- Carries one of the two screws on which a compass's swinging ring hangs inside its housing.
- Datum: the housing's vertical axis; distances run outward along the screw.
- Housing wall: soft brass tube, 90.7 mm inside and 91.5 mm outside radius.
- Screw: M6 x 1, thread from 89.5 in to 75.5. Its head seats on the wall's outside at 91.5 and must pull the wall tight.
- The swinging parts sweep out to 76.
- Load: 19 N downward on the screw's pin at 73, when the boat slams.
- At one of the two places a 1.5 mm stop plate fits round this part, against the wall.
- Damp, salty air; no iron near the compass.
- 600 a year, two in each compass.

The load hangs 18 mm inside a wall only 0.8 mm thick, so the screw needs a long thread and the wall a broad seat. The boss is 14 mm across and 14.8 mm long overall. It ends at 76.5, just outside the sweep, and holds 13 mm of the screw's thread.

An 8 mm spigot, 0.9 mm long, locates it in the wall. The spigot stops 0.2 mm short of the wall's outside, so the screw's head bears on the wall and clamps it to the boss. The flat shoulder lies at 90.4. There its two sides almost touch the curved wall, and solder fills the 0.3 mm left at the middle.

It is turned from free-cutting brass C360 bar, bored and tapped through, then soldered in and bronzed with the housing. The plain round outside lets the stop plate slip over it.

The model, in CadQuery:

```python
"""Pivot boss. z = 0 is the flat shoulder, 90.4 mm from the housing's axis; z points inward, toward that axis."""

import cadquery as cq

BOSS_D = 14
BOSS_SPIGOT = 8
BOSS_L = 13.9
BOSS_NOSE = 0.9
OUTER_M = 6


def spigoted(d, length, spigot, nose):
    """A round boss from z = 0 up, with a spigot below that is soldered into a wall."""
    return (
        cq.Workplane("XY")
        .circle(d / 2)
        .extrude(length)
        .faces(">Z")
        .edges()
        .chamfer(0.3)
        .faces("<Z")
        .workplane()
        .circle(spigot / 2)
        .extrude(nose)
    )


boss = spigoted(BOSS_D, BOSS_L, BOSS_SPIGOT, BOSS_NOSE).faces("<Z").workplane().hole(OUTER_M)

result = boss
```
